A steering wheel's hub grips a 22 mm motor shaft through a slit bush with a cone on it. Something must squeeze that cone all round when four M5 screws are tightened. That piece is yours, 4,000 a year.

Datum is the rear face of the wheel's plate, positive towards the motor. The cone is 27 mm across at the datum and grows by 1 mm in every 4. The bush's flange, 48 mm across, starts at 12 mm and holds the screw threads, on a 38 mm circle. The bush's tip stands 1 mm from the datum and is wider than the plate's 25 mm bore; the bush has up to 0.05 mm of play on the shaft. The ring must never reach the flange, nor the plate the tip, or the grip is lost. Each screw pulls 4 kN; take friction as 0.12. The joint must hold 20 N m, reversing, without slip. It is handled and sometimes wet.

Sixteen kilonewtons on a shallow cone make a large squeeze: 16 / tan(7.1° + 6.8°) = 64 kN, spread round the bore. On the shaft that grips with 0.12 × 64 kN × 11 mm = 84 N m, four times what is asked.

The ring pays for it in hoop tension, 64 / 2π = 10.2 kN. It is 10 mm long and 48 mm outside, which leaves a 2 mm gap to the flange. The plate moves with the ring, though, and would meet the bush's tip after 1 mm, so that is all there is for drawing up. The play takes 4 × 0.05 = 0.2 mm of it and the ring's stretch about 0.1 mm. The rest must cover the errors of both cones, so I hold mine to ±0.05 mm across, which is 0.2 mm along the axis. Beside a 5.5 mm screw hole only 44 mm² of section is left, so the mean stress there is about 230 MPa and the edge of the hole sees more. Soft steel would yield, so I use C45, quenched and tempered to 30 HRC.

It is turned and bored from tube, with the 1:4 cone cut in the bore and a small lead-in at its wide end. The holes are drilled in a jig before hardening. The cone is bored to size after it, because quenching can pull the ring out of its ±0.05 mm, and zinc keeps rust off.

The model, in build123d:

```python
"""Taper ring."""

from math import acos, cos, radians, sin, tan
from build123d import *

LEAD_IN = 0.5
CLEAR = {3: 3.4, 4: 4.5, 5: 5.5, 6: 6.6, 8: 9}
SLEEVE_FLANGE = 48
TAPER_RING = 10
CONE = 27
CONE_RATE = 0.25
HUB_SCREWS = 38
SLEEVE_LEAD = 0.3


def turned(point, angle):
    c, s = cos(radians(angle)), sin(radians(angle))
    return (point[0] * c - point[1] * s, point[0] * s + point[1] * c, *point[2:])


def polar(radius, angle):
    return turned((radius, 0), angle)


def pinwheel(point):
    return [turned(point, 90 * k) for k in range(4)]


def outline(corners, plane=Plane.XY):
    """A face through corners (x, y) or (x, y, radius)."""
    points = [Vector(*c[:2]) for c in corners]
    rounds = []
    for before, corner, after, c in zip(points[-1:] + points, points, points[1:] + points, corners):
        u, v = (before - corner).normalized(), (after - corner).normalized()
        half, radius = acos(max(u.dot(v), -1)) / 2, c[2] if len(c) > 2 else 0
        rounds.append((corner + u * radius / tan(half), corner + (u + v).normalized() * radius * (1 / sin(half) - 1), corner + v * radius / tan(half)) if radius else (corner, None, corner))
    edges = []
    for (start, middle, end), (onward, _, _) in zip(rounds, rounds[1:] + rounds):
        edges += [Edge.make_three_point_arc(start, middle, end)] if middle is not None else []
        edges += [Edge.make_line(end, onward)] if (onward - end).length > 1e-6 else []
    with BuildSketch(plane) as face:
        add(Face(Wire(edges)))
    return face.sketch


def half_section(corners):
    """Corners (radius, z) of a turned shape."""
    return outline(corners, Plane.XZ)


HUB_HOLES = pinwheel(polar(HUB_SCREWS / 2, 30))


def cone_at(z):
    """The radius of the hub's cone, z behind the hub plate."""
    return (CONE + CONE_RATE * z) / 2


HUB_RIM = SLEEVE_FLANGE / 2
RING_CONE = [(cone_at(TAPER_RING) + SLEEVE_LEAD, TAPER_RING), (cone_at(TAPER_RING - SLEEVE_LEAD), TAPER_RING - SLEEVE_LEAD), (cone_at(0), 0)]

with BuildPart() as ring:
    revolve(half_section([*RING_CONE, (HUB_RIM - LEAD_IN, 0), (HUB_RIM, LEAD_IN), (HUB_RIM, TAPER_RING - LEAD_IN), (HUB_RIM - LEAD_IN, TAPER_RING)]), Axis.Z)
    with Locations(*HUB_HOLES):
        Hole(CLEAR[5] / 2)

result = ring.part
```
